Eighty test tubes, 16 mm across, stand in a lift-out rack at a pitch of 18 by 22 mm, eight across and ten deep, and their lower ends rest on a shelf. This part holds them upright at the top of the rack. Seen from the middle of the rack's front, the first row is 31 back. The rack is 262 long; its two ends have side tabs with inner faces 177 apart, riveted 10.5 mm from each end, 12 and 23 below the top, with 3 mm rivets. A 0.4 kg lid stands on four posts with M4 screws, at 79 to each side, 20 and 240 back. Solvents and water drip on it, and 150 are needed a year.

The tubes' weight goes to the shelf, so this part only locates them and carries a light lid. A sheet 1.52 mm thick, folded down at both long sides to a U, is enough. The sides are 30 high, which takes in both rows of rivets and stiffens the top against sagging.

Each hole is 16.4 mm, loose enough to drop a tube in by hand. Between neighbours in a row only 1.6 mm of metal remains. That suits a laser, while a punch would distort such narrow bridges.

The posts' screws enter pressed-in M4 nuts, since the sheet is too thin to tap. The part is 255 long and stops 3.5 mm short of each end of the rack, clear of the bends there.

I choose 5052 aluminium for its folding and anodise it against drips. The blank is brushed first, so that fingers do not meet sharp edges.

CAD program (build123d, mm):

```python
"""Vial deck. Origin under the middle of the rack's front, at the height of the rack's underside; the deck's top is at z = 154.5."""

import math
from build123d import *

X, Y, Z = Vector(1, 0, 0), Vector(0, 1, 0), Vector(0, 0, 1)
CUT = Mode.SUBTRACT
SIDES = (-1, 1)
SHEET = 1.52
CLINCH = {3: (4.2, 6.3, 1.5), 4: (5.4, 7.9, 2), 5: (6.4, 8.7, 2), 6: (8.7, 11, 4)}  # shank, body, height


def grid(xs, ys, zs):
    """Every point that the listed coordinates give."""
    xs, ys, zs = [v if isinstance(v, (list, tuple)) else [v] for v in (xs, ys, zs)]
    return [Vector(x, y, z) for x in xs for y in ys for z in zs]


def both(half, middle=0):
    return [middle - half, middle + half]


def row(count, pitch, middle=0):
    return [middle + (k - (count - 1) / 2) * pitch for k in range(count)]


def moved(points, by):
    return [Vector(p) + by for p in points]


PROBE_PITCH = 18
RACK_H = 154.5
WIDE_W = 180
WIDE_L = 262
BAND = 30
RIVET_D = 3
RIVET_Y = 10.5
RACK_GAP = 3.5
RIVET_HIGH = (RACK_H - 12, RACK_H - 23)
ROW_PITCH = 22
VIAL_D = 16
LID_Y = 130
VIALS = grid(row(8, PROBE_PITCH), row(10, ROW_PITCH, LID_Y), 0)
LID_POSTS = grid(both(79), both(110, LID_Y), 0)


def frame(point, z_dir=Z, x_dir=None):
    z_dir = Vector(z_dir)
    return Plane(origin=point, z_dir=z_dir, x_dir=x_dir or (Y if abs(z_dir.X) > 0.9 else X))


def shape(*corners):
    """A polygon; a third number rounds that corner."""
    with BuildSketch() as sketch:
        Polygon(*[c[:2] for c in corners], align=None)
        for u, v, *radius in corners:
            if radius and radius[0]:
                fillet(sketch.vertices().sort_by_distance((u, v, 0))[0], radius[0])
    return sketch.sketch


def prism(plane, sketch, depth, mode=Mode.ADD):
    extrude(plane * sketch, amount=abs(depth), dir=plane.z_dir * math.copysign(1, depth), mode=mode)


def block(xs, ys, zs, mode=Mode.ADD):
    with Locations((min(xs), min(ys), min(zs))):
        Box(*[abs(b - a) for a, b in (xs, ys, zs)], align=Align.MIN, mode=mode)


def rod(points, along, d, length, mode=Mode.ADD):
    with Locations(*[frame(p, along) for p in points]):
        Cylinder(d / 2, length, align=(Align.CENTER, Align.CENTER, Align.MIN), mode=mode)


def drill(points, along, d, depth):
    rod(points, along, d, depth, CUT)


def flange(middle, out, up, width, leg, t=SHEET, r=None, angle=90):
    """Bends a flange from a sheet's edge, which runs out along out and turns toward up. middle: of the edge, on the face inside the bend.
    leg: its flat length, or its corners (along the edge, beyond the bend). Gives middle, out and up at the leg's end."""
    r, a, along = r or t, math.radians(angle), out.cross(up)
    with BuildSketch() as bend:
        with BuildLine():
            inner, outer = [CenterArc((0, r), radius, -90, angle) for radius in (r, r + t)]
            Line(inner @ 0, outer @ 0)
            Line(inner @ 1, outer @ 1)
        make_face()
    prism(Plane(middle - along * width / 2, x_dir=out, z_dir=along), bend.sketch, width)
    root = middle + out * r * math.sin(a) + up * r * (1 - math.cos(a))
    out, up = out * math.cos(a) + up * math.sin(a), up * math.cos(a) - out * math.sin(a)
    corners = leg if isinstance(leg, list) else [(-width / 2, 0), (width / 2, 0), (width / 2, leg), (-width / 2, leg)]
    prism(Plane(root, x_dir=along, z_dir=up), shape(*corners), -t)
    return root + out * max(c[1] for c in corners), out, up


def channel(width, ys, z, up, height, t=SHEET, r=None):
    """A U along y: outside sizes, z the outer face of its web."""
    r = r or t
    flat, middle = width / 2 - r - t, Vector(0, sum(ys) / 2, z) + up * t
    block(both(flat), ys, (z, middle.Z))
    for s in SIDES:
        flange(middle + X * s * flat, X * s, up, ys[1] - ys[0], height - r - t, t, r)


def rivet_holes(width, ys, zs, sides=SIDES):
    for s in sides:
        drill(grid(s * width / 2, ys, zs), X * -s, RIVET_D + 0.1, SHEET)


with BuildPart() as deck:
    channel(WIDE_W - 2 * SHEET, (RACK_GAP, WIDE_L - RACK_GAP), RACK_H, -Z, BAND)
    rivet_holes(WIDE_W - 2 * SHEET, (RIVET_Y, WIDE_L - RIVET_Y), RIVET_HIGH)
    drill(moved(VIALS, Z * RACK_H), -Z, VIAL_D + 0.4, SHEET)
    drill(moved(LID_POSTS, Z * RACK_H), -Z, CLINCH[4][0], SHEET)

result = deck.part
```
